Design the lining for the side walls of a rack file server, where the outermost drive trays slide. Measure from the front face of the rack flanges and the unit's underside.

The wall is 1 mm galvanised steel. The tray's side runs 1.9 mm inside it, on ribs 1.8 mm up; the bay's roof is 29.7 mm up and its rear wall 169 mm back. Two nuts, 6.3 mm in diameter and 1.5 mm high, stand on the wall 11 mm back, 7.45 and 21.65 mm up.

A tray lever pivots 5.5 mm back and 7.8 mm inside the left wall, seen from the front; the right wall has none. Its two 1 mm plates, centred 3.9 and 26.9 mm up, sweep a 7.7 mm radius. Their heels must push on edges 2 mm back, and their claws close with their front edges 4.55 mm back. Each plate loads the lining with 25 N, forward or rearward. The same part serves left and right, 30,000 a year.

A flat plate does all of this, so it is blanked in one stroke from 1.5 mm galvanised steel and spot-welded to the wall. That thickness leaves the tray 0.4 mm of play and brings the face level with the nuts, which sit in notches with 0.25 mm of room.

At top and bottom the front edge is cut back to 2 mm, and a second notch begins at 4.25 mm and runs into the nut's notch, which ends at 14.4 mm. Between them stands a post 2.25 mm wide: heels push on its front, and claws hook behind it with 0.3 mm of play. The claws sweep back to 9.9 mm, inside the notch.

The post is loaded 1.5 mm from its root, so bending is 25 x 1.5 x 6 / (1.5 x 2.25²) = 30 MPa. The notches' 1 mm corner radii end where the lever plates begin. The plate is symmetrical through its thickness, so one blank fits both walls.

CAD program (FreeCAD, mm):

```python
"""Side guide."""

import FreeCAD as App
import Part
from FreeCAD import Vector

HEIGHT = 43.3
T = 1
MID_Z = HEIGHT / 2
CLINCH_NUT = (6.3, 1.5)
EAR_SCREW_Y = 11
EAR_PITCH = 14.2
EAR_SCREW_Z = (MID_Z - EAR_PITCH, MID_Z)
DIVIDER_T = 1.5
RUNNER_H = 0.8
DECK = T + RUNNER_H
ROOF_Z = 29.7
CAGE_Y = 169
POST_Y, NOTCH_END = (2, 4.25), 10.8  # the posts that a lever works on
TRAY_Z = 15.4
CORE_HALF = 12
SIDES = (-1, 1)


def windows(points, size, reach, r):
    """Openings with round corners, cut to both sides of a plane."""
    width, height = size
    openings = []
    for y, z in points:
        corner = Vector(-reach, y - width / 2, z - height / 2)
        box = Part.makeBox(2 * reach, width, height, corner)
        along_x = [e for e in box.Edges if e.BoundBox.XLength > reach]
        openings.append(box.makeFillet(r, along_x))
    return openings


def bay_wall():
    """Plate beside a bay. Its front posts take the claws and heels of a lever, clear of the notches' round corners."""
    wall = Part.makeBox(DIVIDER_T, CAGE_Y - 2, ROOF_Z - DECK, Vector(-DIVIDER_T / 2, 0, DECK))
    for a, b in ((-2, POST_Y[0]), (POST_Y[1], NOTCH_END)):
        points = [((a + b) / 2, TRAY_Z + s * (CORE_HALF + 2)) for s in SIDES]
        wall = wall.cut(windows(points, (b - a, 8), DIVIDER_T, 1))
    return wall


room = CLINCH_NUT[0] + 0.5  # notches round the nuts of the ear
notches = [(EAR_SCREW_Y, z + s * room) for s, z in zip(SIDES, EAR_SCREW_Z)]
guide = bay_wall().cut(windows(notches, (room, 3 * room), DIVIDER_T, 3))

result = guide
Part.show(result)
```
